- Ties the bottom side rail of a 290 kg cabinet to a concrete floor, so that a pull at the top can't tip it.
- Datum: the floor, directly below the rail's outer face.
- The rail takes an M8 bolt 127 mm above the floor. Levelling moves it up or down by 6 mm.
- The cabinet's side skin ends 100 mm above the floor. An opening in its lower edge, 44.8 mm wide, reaches up to 156 mm above the floor. The skin moves with the rail.
- Up to 160 mm of floor is free outside the rail.
- The floor takes M10 anchor bolts.
- Load: 420 N upward at the rail.
- People step near it; 240 a year.

An L-shaped bracket reaches from rail to floor: 40 mm wide to pass the skin's opening, 146 mm high, with a 100 mm foot. It is laser-cut from 6 mm 304 and folded once with a 9 mm inside radius.

With the rail 6 mm low, the top of the skin's opening comes down to 150 mm. An upright of 150 mm would have no gap there; 146 mm leaves 4 mm.

The foot bends where the first floor bolt holds it, 38 mm out. There 420 N × 35 mm = 14.7 N m acts on 29 mm of metal beside the hole, which gives 84 MPa. A 3 mm sheet would see four times that, above the yield of 304.

- The upright has a 9 mm slot with 12 mm between its end centres, which covers the levelling range. The tightened M8 bolt holds the load there by friction.
- Two 11 mm holes take the M10 bolts; the second lies at 80 mm.
- The outer corners are rounded 3 mm and the piece is tumbled, because feet and hands meet it.

CAD program (OpenSCAD, mm):

```openscad
// Floor anchor. Its slot leaves room for levelling.

$fn = 96;
eps = 0.01;

TUBE = 30;
CASTER_H = 104;
CASTER_PLATE_T = 8;
FRAME_Z = CASTER_H + CASTER_PLATE_T;
BOTTOM_RAIL_Z = FRAME_Z + TUBE / 2;
ANCHOR_W = 40;
ANCHOR_T = 6;
ANCHOR_FOOT = 100;
ANCHOR_HOLE = 11;
ANCHOR_BOLTS = [[38, 0], [80, 0]];
ANCHOR_H = 146;  // stays 4 mm below the top of the skin's opening when the rail is low
ANCHOR_BEND_R = 1.5 * ANCHOR_T;
ANCHOR_LEVELLING = 6;
CLEAR_8 = 9;
SIDES = [-1, 1];

t = ANCHOR_T;

function arc(centre, r, from, to, steps = 24) =
    [for (i = [0 : steps])
        let (a = from + (to - from) * i / steps)
        centre + r * [cos(a), sin(a)]];

module discs(spots, diameter) {
    for (spot = spots)
        translate(spot) circle(d = diameter);
}

module strap(start, end, width) {
    hull() discs([start, end], width);
}

// L section with concentric bend radii
module section() {
    bend = [ANCHOR_BEND_R + t, ANCHOR_BEND_R + t];
    polygon(concat(
        arc(bend, ANCHOR_BEND_R + t, 180, 270),
        [[ANCHOR_FOOT, 0], [ANCHOR_FOOT, t]],
        arc(bend, ANCHOR_BEND_R, 270, 180),
        [[t, ANCHOR_H], [0, ANCHOR_H]]
    ));
}

// Plate outline along x, with rounded corners at its far end
module outline(length) {
    hull() {
        translate([-eps, -ANCHOR_W / 2]) square([1, ANCHOR_W]);
        discs([for (side = SIDES) [length - t / 2, side * (ANCHOR_W / 2 - t / 2)]], t);
    }
}

difference() {
    intersection() {
        rotate([90, 0, 0])
            linear_extrude(height = ANCHOR_W, center = true) section();
        // Foot corners
        translate([0, 0, -eps])
            linear_extrude(height = ANCHOR_H + 2 * eps) outline(ANCHOR_FOOT);
        // Upright corners
        translate([ANCHOR_FOOT + eps, 0, 0])
            rotate([0, -90, 0])
                linear_extrude(height = ANCHOR_FOOT + 2 * eps) outline(ANCHOR_H);
    }

    // Floor bolts
    translate([0, 0, -eps])
        linear_extrude(height = t + 2 * eps) discs(ANCHOR_BOLTS, ANCHOR_HOLE);

    // Levelling slot
    translate([-eps, 0, 0])
        rotate([90, 0, 90])
            linear_extrude(height = t + 2 * eps)
                strap([0, BOTTOM_RAIL_Z - ANCHOR_LEVELLING],
                      [0, BOTTOM_RAIL_Z + ANCHOR_LEVELLING], CLEAR_8);
}
```
